Two 2 mm hub plates of a delivery drone must stand 40 mm apart, face to face, at ten places, and this part does that at each. An M3 screw or stud comes through the plate at either end and reaches 6 mm beyond it. At four of the places the part also carries the parcel's hangers, with up to 40 N of pull each. Wiring passes close by, and at one place the side of the battery's socket holder is only 3.5 mm from the part's axis, so it must stay under 7 mm across. It works outdoors, and 200 are needed a year.

Length is the one size that matters, since ten of these help to set how parallel the plates lie. The part is therefore turned from 6061 bar and faced at both ends to 40 mm.

A diameter of 6 mm leaves a 1.5 mm wall around the M3 thread. The pull of 40 N over that 21 mm² ring is only 1.9 MPa, so the room beside the socket holder decides the diameter, not strength. At 6 mm the part clears the holder by 0.5 mm.

Each end is tapped 8 mm deep, with 1.5 mm of core hole beyond it. The 6 mm of screw then never bottoms before the plate is tight. The middle stays solid. Both rims have a 0.4 mm chamfer, which keeps burrs off the seating faces. Anodising protects it outdoors.

The part in build123d (millimetres):

```python
"""Spacer."""

from build123d import *

UP = (0, 0, 1)
DOWN = (0, 0, -1)
STANDING = (Align.CENTER, Align.CENTER, Align.MIN)
M3 = 3
M3_CORE = 2.5
TAP_DEPTH = 7
TAP_RUNOUT = 1.5
LEAD_IN = 0.4
HUB_GAP = 40
SPACER_D = 6
SPACER_TAP = 8


def on(at, way=UP):
    return Plane(at, z_dir=way).location


def rod(at, way, d, length, mode=Mode.ADD):
    with Locations(on(at, way)):
        Cylinder(d / 2, length, align=STANDING, mode=mode)


def hole(at, way, d, depth):
    rod(at, way, d, depth, Mode.SUBTRACT)


def tapped(at, way, depth=TAP_DEPTH, runout=TAP_RUNOUT):
    hole(at, way, M3, depth)
    hole(at, way, M3_CORE, depth + runout)


with BuildPart() as part:
    Cylinder(SPACER_D / 2, HUB_GAP, align=STANDING)
    chamfer(part.edges().filter_by(GeomType.CIRCLE), LEAD_IN)
    tapped((0, 0, 0), UP, SPACER_TAP)
    tapped((0, 0, HUB_GAP), DOWN, SPACER_TAP)

result = part.part
```
